Each side of a pool robot runs on one endless track, 120,000 a year in all. It climbs wet tiles and liner, and drives the rear wheel from the front one at 11 m/min.

The axles are 190 mm apart, fixed, and 85 mm above the floor. There is no tensioner. Both wheels have a rim of radius 71.5 with 26 cleats, 4.5 high, 3.8 thick at the root and 3 at the tip.

Widths are measured from the chassis wall:
- a gear case ends at 8
- the wheel's inner disc, radius 76.2, spans 11.5 to 14.5
- cleats span 14 to 44
- from 45.2, wheel covers of radius 75.5 hold the track on, and so does an equally high lip of a fixed panel between them

A stalled motor pulls with up to 66 N. It must go on by hand with the wheel covers off. Chlorine, salt and sun.

With fixed axles the track has to tension itself. I press it in EPDM of 80 Shore A, which stands chlorine and sun, and mould it 10 mm short of its 873 mm path. The 1.2% stretch exceeds the scatter in length. With a modulus near 9 MPa, the 37 x 4 mm belt then pulls about 15 N in each run, and hands can still stretch it on.

Friction alone won't carry 66 N at that tension, so 46 inner teeth engage the cleats: 873 / 46 equals the cleats' pitch of 19 mm. The grooves are wider than the cleats, so grit has somewhere to go.

The teeth span 15 to 44.5, between the wheel's disc and the cover, which overlaps them by 4 mm. Outside, 66 cross ribs, 4.5 mm high and tapered to leave the mould, bring the tread to radius 85.

The part in FreeCAD (millimetres):

```python
"""Track."""

import math
import FreeCAD as App
import Part
from FreeCAD import Vector

AXLE_Y = 95
RIM_R, TRACK_IN, TRACK_PITCH_R, TRACK_BACK, TRACK_R = 71.5, 76.5, 78.5, 80.5, 85
TRACK_FROM, TRACK_TO = 10, 47
TREAD_RIBS = 66
TRACK_TEETH = 46
TRACK_HALF = AXLE_Y - 2.5  # drawn as moulded, in 80 Shore A and 10 mm short: the wheels stretch it by more than its length scatters
WEB_TO = 14.5
RIM_TO = 45

Z = Vector(0, 0, 1)


def slot(r, z0, z1):
    """A solid slot of radius r around both ends of the track, from z0 to z1."""
    a, b = Vector(-TRACK_HALF, -r, z0), Vector(TRACK_HALF, -r, z0)
    c, d = Vector(TRACK_HALF, r, z0), Vector(-TRACK_HALF, r, z0)
    edges = [
        Part.LineSegment(a, b).toShape(),
        Part.Arc(b, Vector(TRACK_HALF + r, 0, z0), c).toShape(),
        Part.LineSegment(c, d).toShape(),
        Part.Arc(d, Vector(-TRACK_HALF - r, 0, z0), a).toShape(),
    ]
    return Part.Face(Part.Wire(edges)).extrude(Vector(0, 0, z1 - z0))


def rectangle(w, l, y, z):
    """A closed wire w along X and l along Z, centred on (0, y, z)."""
    corners = [Vector(i * w / 2, y, z + j * l / 2) for i, j in ((1, 1), (-1, 1), (-1, -1), (1, -1))]
    return Part.makePolygon(corners + corners[:1])


def on_track(r, run):
    """A frame on the track's outline at radius r, a share of its length from the front: X along it, Y outward."""
    arc, s = math.pi * r, run * (4 * TRACK_HALF + 2 * math.pi * r)
    back = s >= 2 * TRACK_HALF + arc
    s -= back * (2 * TRACK_HALF + arc)
    along = min(max(s - arc / 2, 0), 2 * TRACK_HALF)
    side = App.Placement(Vector(0, 0, 0), App.Rotation(Z, 180 * back))
    turn = App.Placement(Vector(along - TRACK_HALF, 0, 0), App.Rotation(Z, 90 - math.degrees((s - along) / r)))
    return side * turn * App.Placement(Vector(0, r, 0), App.Rotation())


def make_track():
    high = TRACK_R - TRACK_BACK
    foot = rectangle(5, 33, -0.5, (TRACK_FROM + TRACK_TO) / 2 - 0.5)
    crest = rectangle(2.2, 30.5, high, (TRACK_FROM + TRACK_TO) / 2 - 0.25)
    pip_at, pip_h = Vector(0, 0.7, TRACK_TO - 5), 4.2
    pip = Part.makeCone(1.8, 1.8 - pip_h * math.tan(math.radians(3)), pip_h, pip_at, Z)
    pip = pip.rotated(pip_at, Z, -90)  # its seam lies inside the band
    rib = Part.makeLoft([foot, crest], True, True).fuse(pip)  # with the pip on its outer end

    deep = TRACK_PITCH_R - RIM_R
    top = TRACK_IN - TRACK_PITCH_R - 0.05
    corners = [Vector(-4, -deep - 1, 0), Vector(4, -deep - 1, 0), Vector(2.2, top, 0), Vector(-2.2, top, 0)]
    groove = Part.Face(Part.makePolygon(corners + corners[:1])).extrude(Vector(0, 0, 60))

    z0, z1 = WEB_TO + 0.5, RIM_TO - 0.5
    teeth = slot(TRACK_IN + 0.5, z0, z1).cut(slot(RIM_R, z0, z1))
    teeth = teeth.cut([groove.transformed(on_track(TRACK_PITCH_R, k / TRACK_TEETH).toMatrix()) for k in range(TRACK_TEETH)])

    band = slot(TRACK_BACK, TRACK_FROM, TRACK_TO).cut(slot(TRACK_IN, TRACK_FROM, TRACK_TO))
    ribs = [rib.transformed(on_track(TRACK_BACK, k / TREAD_RIBS).toMatrix()) for k in range(TREAD_RIBS)]
    return band.multiFuse([teeth] + ribs).removeSplitter()


result = make_track()
Part.show(result)
```
